Design the running surface of a mecanum roller. Eight rollers, 45 degrees apart, stand at 45 degrees to the wheel's axis with their own axes 100 mm from it. Seen along the wheel's axis they must form one circle of 254 mm, without a gap as the load passes from one to the next.

Measured along the roller from its middle:
- The surface goes on a steel core, 128 mm long: 36 mm across over the middle 30 mm, tapering to 26.5 mm at the ends. It has four grooves, 3 mm wide and 1.2 mm deep, at 22 and 32 mm on each side.
- A 24 mm seal is pressed into each end of the core and must stay free.
- A fixed collar of 22 mm starts at 65.3 mm. The roller's end turns in a pocket, 38 mm across at 68.5 mm and opening toward the middle by 13 degrees a side.

One roller carries 3,680 N on indoor floors and must grip without marking them. 2,400 a year.

The circle fixes the outline. At each angle from the roller's middle, the surface must just touch the 254 mm circle, which gives 54 mm in the middle and about 35 mm at the ends. Each roller has to cover 22.5 degrees either way. A length of 130 mm reaches almost 23 degrees, so neighbours overlap slightly even with the ends rounded to 1 mm.

A TPU of about 90 Shore A grips, carries load and doesn't mark. At 2,400 a year a mould pays. The tread is injected round the primed core, then turned to remove the parting line and gate and to true the curve.

It is 9 mm thick in the middle, where the core is 36 mm. The TPU fills the four grooves, so it is keyed along the roller as well as bonded. It also wraps 1 mm round each end of the core, down to 24.6 mm, which covers the edge of the bond and leaves the seal free.

CAD program (CadQuery, mm):

```python
"""Roller tread."""

import math
import cadquery as cq

WHEEL_D = 254
ROLLER_R = 100
ROLLER_ANGLE = 45
TREAD_L = 130
TREAD_LIP, TREAD_LIP_D, TREAD_ROUND = 1, 24.6, 1    # the tread wraps round the ends of its core
CORE_L = TREAD_L - 2 * TREAD_LIP
CORE_END_D, CORE_D, CORE_WAIST = 26.5, 36, 30
CORE_GROOVES, CORE_GROOVE = (22, 32), (3, 1.2)      # key the tread: from the middle; width and depth
CORE_EDGE = 0.3         # lead-in chamfer on every sharp edge


def core_d(s):
    """The core's diameter at s from its middle, on the cone."""
    return CORE_D + (CORE_END_D - CORE_D) * (2 * s - CORE_WAIST) / (CORE_L - CORE_WAIST)


def core_outside():
    """The core as a solid piece, with its grooves."""
    end_r, r = CORE_END_D / 2, CORE_D / 2
    cone_l = (CORE_L - CORE_WAIST) / 2
    slope = math.atan2(r - end_r, cone_l)
    edge_r, edge_z = end_r + CORE_EDGE * math.sin(slope), CORE_EDGE * math.cos(slope)
    core = (
        cq.Workplane("XZ")
        .polyline([
            (0, 0), (end_r - CORE_EDGE, 0), (edge_r, edge_z), (r, cone_l),
            (r, CORE_L - cone_l), (edge_r, CORE_L - edge_z), (end_r - CORE_EDGE, CORE_L), (0, CORE_L),
        ])
        .close()
        .revolve(360, (0, 0, 0), (0, 1, 0))
    )
    width, depth = CORE_GROOVE
    for side in (-1, 1):
        for s in CORE_GROOVES:
            root_d = round(core_d(s) - 2 * depth, 1)
            groove = (
                cq.Workplane("XY", origin=(0, 0, CORE_L / 2 + side * s - width / 2))
                .circle(CORE_D)
                .circle(root_d / 2)
                .extrude(width)
            )
            core = core.cut(groove)
    return core


def tread_curve(count=6):
    """(radius, z) along a roller whose outline, seen along the wheel's axis, lies on the wheel's circle."""
    slant = math.radians(ROLLER_ANGLE)

    def point(t):
        radius = math.hypot(1, math.cos(slant) * math.tan(t)) * (WHEEL_D / 2 * math.cos(t) - ROLLER_R)
        return radius, ROLLER_R * math.cos(slant) ** 2 / math.sin(slant) * math.tan(t) + WHEEL_D / 2 * math.sin(slant) * math.sin(t)

    end = 0.4
    for _ in range(20):
        end *= TREAD_L / 2 / point(end)[1]
    return [point(end * k / count) for k in range(-count, count + 1)]


def tread_section():
    """The half section of the tread. Z runs along the roller from one end of the core, so the roller's middle is at z = 64."""
    curve = [cq.Vector(r, 0, z + CORE_L / 2) for r, z in tread_curve()]
    bottom, top = curve[0].z, curve[-1].z
    lip_r = TREAD_LIP_D / 2
    outline = cq.Edge.makeSpline(curve)

    # where the end round meets the outline, as a fraction of its length
    low, high = 0.9, 1.0
    for _ in range(40):
        at = (low + high) / 2
        if outline.positionAt(at).z + TREAD_ROUND * outline.tangentAt(at).x < top - TREAD_ROUND:
            low = at
        else:
            high = at
    tangent = outline.tangentAt(at)
    outward = cq.Vector(tangent.z, 0, -tangent.x)
    centre = outline.positionAt(at) - outward * TREAD_ROUND
    middle = centre + (outward + cq.Vector(0, 0, 1)).normalized() * TREAD_ROUND

    side = outline.trim(outline.paramAt(1 - at), outline.paramAt(at))
    top_outer, top_inner = cq.Vector(centre.x, 0, top), cq.Vector(lip_r, 0, top)
    bottom_outer, bottom_inner = cq.Vector(centre.x, 0, bottom), cq.Vector(lip_r, 0, bottom)
    return cq.Wire.assembleEdges([
        side,
        cq.Edge.makeThreePointArc(side.endPoint(), middle, top_outer),
        cq.Edge.makeLine(top_outer, top_inner),
        cq.Edge.makeLine(top_inner, bottom_inner),
        cq.Edge.makeLine(bottom_inner, bottom_outer),
        cq.Edge.makeThreePointArc(bottom_outer, cq.Vector(middle.x, 0, CORE_L - middle.z), side.startPoint()),
    ])


tread = (
    cq.Workplane("XZ")
    .add(tread_section())
    .toPending()
    .revolve(360, (0, 0, 0), (0, 1, 0))
    .cut(core_outside())
)

result = tread
```
